The battery of an electric cart hangs in a tray between two beams, and this part carries one side of it. With its tray the battery weighs 720 kg, shared by two supports.

Take the beam's vertical inner face as datum. The tray's flange comes to within 5 mm of that face, and the tray's wall stands 60 mm from it. The flange's underside must lie on the support along 715 mm. M10 bolts come down through the flange 25 mm from the datum face, at 175 and 310 mm either side of the middle. On one of the two supports a 32 mm cable tube is welded underneath, centred 24 mm from the datum face and 48 mm below the flange. There is no access for nuts. 120 a year.

Equal angle, 50 × 50 × 8 in S235, gives a shelf and a welding face in one sawn length of 715. The heel sits at the top against the beam, and the other leg hangs down. That leaves the shelf clear for the tray and gives the cable tube a face to be welded to. The shelf's tip stops 10 short of the tray's wall.

Half the battery is 3.5 kN. Even if it all bore on the tip, 42 from the hanging leg, the root would see 19 MPa.

As nuts cannot be reached, the four holes are tapped M10 through the 8 mm shelf. They are drilled after the frame is welded, so that weld distortion does not move them.

The part in FreeCAD (millimetres):

```python
"""Battery ledge. x = 0 is the beam's inner face and y = 0 the shelf's top; y points down, and z runs along the beam from the middle."""

import FreeCAD as App
import Part
from FreeCAD import Vector

CELL = (158, 174, 370)
CELL_GAP = 1
CELL_ROWS = 4
CELL_YS = [(k - (CELL_ROWS - 1) / 2) * (CELL[1] + CELL_GAP) for k in range(CELL_ROWS)]
FOAM_GAP = 8
TRAY_Y = CELL_YS[-1] + CELL[1] / 2 + FOAM_GAP
LEDGE = 50
LEDGE_T = 8
TRAY_BOLT_Y = 310
CLAMP_Y = CELL[1] + CELL_GAP
LEDGE_HOLES = (-TRAY_BOLT_Y, -CLAMP_Y, CLAMP_Y, TRAY_BOLT_Y)
Y = Vector(0, 1, 0)

leg = LEDGE
wall = LEDGE_T
length = 2 * TRAY_Y
taps = LEDGE_HOLES
thread = 10

corners = [(0, 0), (leg, 0), (leg, wall), (wall, wall), (wall, leg), (0, leg), (0, 0)]
outline = Part.makePolygon([Vector(x, y, -length / 2) for x, y in corners])
piece = Part.Face(outline).extrude(Vector(0, 0, length))
for z in taps:
    piece = piece.cut(Part.makeCylinder(thread / 2, wall, Vector(leg / 2, 0, z), Y))

result = piece
Part.show(result)
```
